To keep a gripper's finger parallel while its arm swings by 55 degrees, a second member runs parallel to the arm, from the gripper's base to the finger, and takes up to 15 N of thrust along its length when the servo stalls. It turns at both ends on brass journals of 4.94 mm diameter, 43 mm apart, each with 2.05 mm between the flat faces that guide it. One car has a left and a right jaw, so 2,000 are needed a year; an identical piece for both sides is wanted.

Length is what counts: if it differs from the arm's 43 mm, the finger turns as it opens. Both holes are therefore reamed to 5.0 mm at that spacing, with 0.06 mm of play on the journals.

The piece is flat 5052 aluminium, laser-cut from 1.9 mm sheet, which leaves 0.15 mm between the guiding faces. It is symmetric about its length, so it serves left and right. One face has a 0.3 mm chamfer round both holes, to start them on the journals.

The ends are 8 mm eyes with 1.5 mm of metal round the hole. Between them 6 mm of width is ample. The thrust gives 15 N / 5.7 mm² = 2.6 MPa beside a hole, and the strip would buckle only above 1,000 N. The corners between eye and strip have a 1 mm radius.

CAD program (build123d, mm):

```python
"""Outer link."""

import math
from build123d import *

SHEET = 1.9  # all plates and brackets
EYE_R = 4  # round ends of links and brackets
INSIDE_R = 1  # inside corners of cut outlines
PIVOT_HOLE = 5
LEAD_IN = 0.3
ARM_L = 43
ARM_W = 6


def inside_corners(sketch):
    """The sharp corners that point into a sketch's outline."""
    face, found = sketch.face(), []
    for vertex in face.outer_wire().vertices():
        a, b = [edge.tangent_at(0) if (edge @ 0 - Vector(vertex)).length < 0.001 else -edge.tangent_at(1) for edge in face.edges() if vertex in edge.vertices()]
        if a.get_angle(b) < 165 and not face.is_inside(Vector(vertex) + (a + b).normalized() * 0.05):
            found.append(vertex)
    return found


def rims(part, d):
    """The edges of a part's holes of that diameter."""
    return part.edges().filter_by(GeomType.CIRCLE).filter_by(lambda edge: edge.is_closed and math.isclose(2 * edge.radius, d))


with BuildPart() as link:
    with BuildSketch() as outline:
        Rectangle(ARM_L, ARM_W, align=(Align.MIN, Align.CENTER))
        with Locations((0, 0), (ARM_L, 0)):
            Circle(EYE_R)
            Circle(PIVOT_HOLE / 2, mode=Mode.SUBTRACT)
        fillet(inside_corners(outline), INSIDE_R)
    extrude(amount=SHEET)
    chamfer(rims(link, PIVOT_HOLE).group_by(Axis.Z)[0], LEAD_IN)

result = link.part
```
